A robot arm's gripper has to reach litter near the floor, and its adapter must sit 115 mm beyond the arm's tool face. Design the piece between them.

- Arm side: ISO 9409-1-50-4-M6 face, 63 mm across, with a 31.5 mm recess 6 mm deep, four M6 threads on a 50 mm circle and a 6 mm pin hole on the same circle.
- Gripper side: an adapter with a 21.96 mm boss, 4 mm high. It has four M4 clearance holes on a 30 mm circle and a 4 mm pin hole midway between two of them, 45° counterclockwise from the arm's 6 mm pin hole as seen from the gripper. Holes in the adapter also let a driver through to the M6 screws, whose heads are 10 mm across.
- The gripper's angle must repeat after removal.
- Bending: up to 40 N m, when a wrist brake catches.
- Two cables are strapped along the piece.
- Wet litter, indoors. One per robot, 100 a year.

Everything here is round except the hole patterns, so I turn it from 6061-T6 and drill it in a jig.

The M6 heads reach in to 20 mm from the axis, which limits the stem to under 40 mm. I make it 38 mm, with a 20 mm bore to save weight. Its section modulus is 4,970 mm³, so 40 N m gives about 8 MPa. The foot is 63 mm across and 8 mm thick, to match the tool face.

A 4 mm high pilot centres it in the recess and a 6 mm dowel sets the angle. The pilot has 0.08 mm of play, so that it doesn't fight the close dowel.

At the far end a 22 mm seat, 5 mm deep, takes the adapter's boss. Four M4 threads, 11 mm deep, and a hole for a 4 mm dowel go into the 8 mm wall round it. The plain stem between leaves room for the cable straps.

The part in CadQuery (millimetres):

```python
"""Tool extension."""

import math
import cadquery as cq

PITCH = {2: 0.4, 2.5: 0.45, 3: 0.5, 4: 0.7, 5: 0.8, 6: 1, 8: 1.25, 10: 1.5, 12: 1.75}
CLEAR = {2: 2.4, 2.5: 2.9, 3: 3.4, 4: 4.5, 5: 5.5, 6: 6.6, 8: 9, 10: 11, 12: 13}
FLANGE_D = 63
FLANGE_PCD = 50
FLANGE_PILOT = 31.5
PILOT_PLAY = 0.08
EXTENSION_L, EXTENSION_FOOT, STEM_D, STEM_BORE = 115, 8, 38, 20  # it brings the fingers down to litter on the ground
STEM_SEAT, STEM_PCD, STEM_PIN, TOOL_PILOT_H = 22, 30, 4, 4
CHAMFER, FOOT_FILLET = 0.5, 0.8


def polar(radius, angle):
    return radius * math.cos(math.radians(angle)), radius * math.sin(math.radians(angle))


STEM_PIN_AT = polar(STEM_PCD / 2, 45)

pilot, bore, seat, floor = (FLANGE_PILOT - PILOT_PLAY) / 2, STEM_BORE / 2, STEM_SEAT / 2, EXTENSION_L - TOOL_PILOT_H - 1
flange, stem = FLANGE_D / 2, STEM_D / 2

# half section of (radius, z) points, revolved about z
piece = (
    cq.Workplane("XZ")
    .moveTo(bore, -TOOL_PILOT_H)
    .lineTo(pilot - CHAMFER, -TOOL_PILOT_H)
    .lineTo(pilot, -TOOL_PILOT_H + CHAMFER)
    .lineTo(pilot, 0)
    .lineTo(flange - CHAMFER, 0)
    .lineTo(flange, CHAMFER)
    .lineTo(flange, EXTENSION_FOOT - CHAMFER)
    .lineTo(flange - CHAMFER, EXTENSION_FOOT)
    .lineTo(stem + FOOT_FILLET, EXTENSION_FOOT)
    .tangentArcPoint((stem, EXTENSION_FOOT + FOOT_FILLET), relative=False)
    .lineTo(stem, EXTENSION_L - CHAMFER)
    .lineTo(stem - CHAMFER, EXTENSION_L)
    .lineTo(seat + CHAMFER, EXTENSION_L)
    .lineTo(seat, EXTENSION_L - CHAMFER)
    .lineTo(seat, floor)
    .lineTo(bore, floor)
    .close()
    .revolve(360, (0, 0), (0, 1))
)

# flange: clearance holes and a reamed pin hole
foot = cq.Workplane("XY", origin=(0, 0, EXTENSION_FOOT))
piece = piece.copyWorkplane(foot).polarArray(FLANGE_PCD / 2, 45, 360, 4).hole(CLEAR[6], EXTENSION_FOOT)
piece = piece.copyWorkplane(foot).pushPoints([(FLANGE_PCD / 2, 0)]).hole(5.97, EXTENSION_FOOT)

# stem end: tapped holes and a reamed pin hole
end = cq.Workplane("XY", origin=(0, 0, EXTENSION_L))
piece = (
    piece.copyWorkplane(end)
    .polarArray(STEM_PCD / 2, 0, 360, 4)
    .cboreHole(round(4 - PITCH[4], 2), 4, 11, 11 + 3 * PITCH[4])
)
piece = piece.copyWorkplane(end).pushPoints([STEM_PIN_AT]).hole(STEM_PIN - 0.02, 7)

result = piece
```
